Please design the cover that closes the battery well in a robot vacuum's belly. The owner must be able to open it with one screwdriver. Datum: the floor under the robot's centre, x forward, z up.

The belly is at z 10. Its recess for the cover is 2 mm deep and spans x 69 to 118.4, y ±69.8, with front corners of radius 12. At the front it stops short of the caster's socket, on a radius of 21.7 about x 120.

The chassis offers two bosses at x 80, y ±73, bored for 2.2 mm screws and ending at z 13.6; the recess can widen to reach them. In front the chassis has two slots at y ±46, 7.5 wide, reaching to x 121 and open above z 11.5.

The battery is one stiff block of 0.59 kg, centred at x 92. Its cells stand on the cover with their ends at z 12.5. Allow 10 g. The cover must resist flame. Yearly need: 200,000.

The pack at 10 g weighs 58 N. Its centre lies nearer the rear, so each of two screws there carries about 20 N, and each of two tongues in front 9 N. The owner undoes only two screws and tips the hatch out.

The plate is 2 mm thick and flush with the belly, 49 × 139 mm, with 0.2 mm of gap. A round bite clears the caster. PC-ABS V0 is tough and resists flame beside the cells.

The tongues are 7 mm wide and 1.8 mm thick and reach 2.4 mm past the front edge. Their bending stress is 9 × 2.4 / 3.8 = 6 MPa. The screws sit in ears that flare to 16 mm where they join the plate, and the heads sink into 4.8 mm counterbores.

Ribs 0.5 mm high bring the cells' seat to z 12.5 without thickening the plate. The hatch comes from a two-plate mould that parts under the tongues, so they need no side core.

CAD program (CadQuery, mm):

```python
"""Battery hatch."""

import cadquery as cq

SIDES = (1, -1)  # left, right
WALL = 2.5
THIN = 2
SMALL, LARGE = 2.2, 2.9  # thread-forming screws
CLEAR = {SMALL: 2.5, LARGE: 3.2}
BELLY = 10
FLOOR = BELLY + WALL


def both(*points):
    return [(x, side * y) for x, y in points for side in SIDES]


BAY_X = (5, 69)
CASTER_X = 120
SOCKET_R = 20.5
MOUND_Z = 9.3
HATCH_X, HATCH_Y, HATCH_SCREW = 118.2, 69.6, (80, 73)
CELL_D = 23
CELL_X = 82.5
HATCH_TONGUE_Y, HATCH_TONGUE_W, HATCH_TONGUE_Z = 2 * CELL_D, 7, MOUND_Z + 2.3  # between two cells


def hatch_plate():
    x0 = BAY_X[1] + 0.2
    return (
        cq.Workplane("XY", origin=(0, 0, BELLY))
        .center((x0 + HATCH_X) / 2, 0)
        .rect(HATCH_X - x0, 2 * HATCH_Y)
        .extrude(THIN)
        .edges("|Z and >X")
        .fillet(12)
        .cut(cq.Workplane("XY", origin=(CASTER_X, 0, BELLY - 1)).circle(SOCKET_R + 1.4).extrude(THIN + 2))
        .edges("|Z")
        .edges(cq.selectors.BoxSelector((110, -30, BELLY), (HATCH_X + 1, 30, BELLY + THIN)))
        .fillet(4)
    )


def hatch_ear(side):
    """They flare into the plate."""
    x, y = HATCH_SCREW
    plane = cq.Workplane("XY", origin=(0, 0, BELLY))
    flare = [(x - 8, HATCH_Y - 0.5), (x + 8, HATCH_Y - 0.5), (x + 3.1, y + 2.9), (x - 3.1, y + 2.9)]
    return (
        plane.polyline([(px, side * py) for px, py in flare])
        .close()
        .extrude(THIN)
        .union(plane.moveTo(x, side * y).circle(8.6 / 2).extrude(THIN))
    )


ears, top, z = both(HATCH_SCREW), BELLY + THIN, HATCH_TONGUE_Z
tongue = [
    (HATCH_X - 3.6, z),
    (HATCH_X + 2.4, z),
    (HATCH_X + 2.4, z + 1.2),
    (HATCH_X + 1.8, z + 1.8),
    (HATCH_X - 1.2, z + 1.8),
    (HATCH_X - 3.6, top),
]
under, upper = cq.Workplane("XY", origin=(0, 0, BELLY)), cq.Workplane("XY", origin=(0, 0, top))

hatch = hatch_plate()
for side in SIDES:
    hatch = hatch.union(hatch_ear(side))
for x, y in ears:
    hatch = hatch.union(upper.moveTo(x, y).circle(8.2 / 2).extrude(BELLY + 3.6 - top, taper=2))
for side in SIDES:  # they carry the front edge
    hatch = hatch.union(
        cq.Workplane("XZ", origin=(0, side * HATCH_TONGUE_Y, 0))
        .polyline(tongue)
        .close()
        .extrude(HATCH_TONGUE_W / 2, both=True)
    )

# ribs under the cells
hatch = hatch.union(upper.pushPoints([(CELL_X - 6, 0), (CELL_X + 6, 0)]).rect(1.2, 130).extrude(FLOOR - top))
hatch = hatch.union(upper.pushPoints(both((CELL_X + CELL_D, 2 * CELL_D))).rect(1.2, 34).extrude(FLOOR - top))

hatch = hatch.cut(under.pushPoints(ears).circle(4.8 / 2).extrude(THIN))
hatch = hatch.cut(under.pushPoints(ears).circle(CLEAR[SMALL] / 2).extrude(4))

result = hatch
```
